Two small motors sit inside a robot's forearm. An opening beside their rear ends lets a fitter reach their plugs, and this part shuts it. It moves with the arm and is hit by weld spatter; the inside must stay at IP54.

Take point A at the centre of the opening's rear round end. Point B lies 60 mm ahead of it.
- Opening: 41 mm radius about A and B, with straight sides. The flat seat round it is 14 mm wide.
- A gasket on the seat is squeezed to 2 mm.
- M4 threads, 8 mm deep: 48 mm above, below and behind A, and 48 mm above, below and ahead of B.
- A bought blind grommet for a 32 mm hole goes 14 mm above B.
- One per robot, 500 robots a year.

A flat seat asks for a flat cover, so this is a laser-cut sheet with no bends. The outline follows the seat's outer edge: 55 mm radius about both centres, 170 × 110 mm overall. That covers the whole 14 mm sealing land.

I choose 5052 aluminium, 3 mm thick. It is light on a moving arm and doesn't rust where spatter damages the paint. The screws are at most 48√2 = 68 mm apart, a short span for 3 mm sheet on a soft gasket.

The six holes are 4.5 mm for M4. With 3 mm of sheet and 2 mm of gasket, an M4 × 12 screw enters its thread by 7 mm and stays off the bottom. The 32 mm hole takes the grommet directly.

The part in CadQuery (millimetres):

```python
"""Motor cover. Point A is at y = -310, z = 0; ahead is -Y, up is +Z, and the gasket's side is at x = 0."""

import math
import cadquery as cq

CLEARANCE = {3: 3.4, 4: 4.5, 5: 5.5, 6: 6.6, 8: 9, 10: 11, 16: 18}


def polar(radius, angle, at=(0, 0)):
    return at[0] + radius * math.cos(math.radians(angle)), at[1] + radius * math.sin(math.radians(angle))


SIDE_PAD = [(-310, 0, 55), (-370, 0, 55)]
SIDE_SCREWS = [polar(48, angle, SIDE_PAD[k]) for k, angles in enumerate(((-90, 0, 90), (90, 180, 270))) for angle in angles]
COVER_SHEET, BLIND_PLUG_AT, BLIND_PLUG_D = 3, (-370, 14), 32

(rear, height, radius), (front, _, _) = SIDE_PAD

cover = (
    cq.Workplane("YZ")
    .pushPoints([((rear + front) / 2, height)])
    .slot2D(rear - front + 2 * radius, 2 * radius)
    .extrude(COVER_SHEET)
    .pushPoints([BLIND_PLUG_AT])
    .circle(BLIND_PLUG_D / 2)
    .cutBlind(COVER_SHEET)
    .pushPoints(SIDE_SCREWS)
    .circle(CLEARANCE[4] / 2)
    .cutBlind(COVER_SHEET)
)

result = cover
```
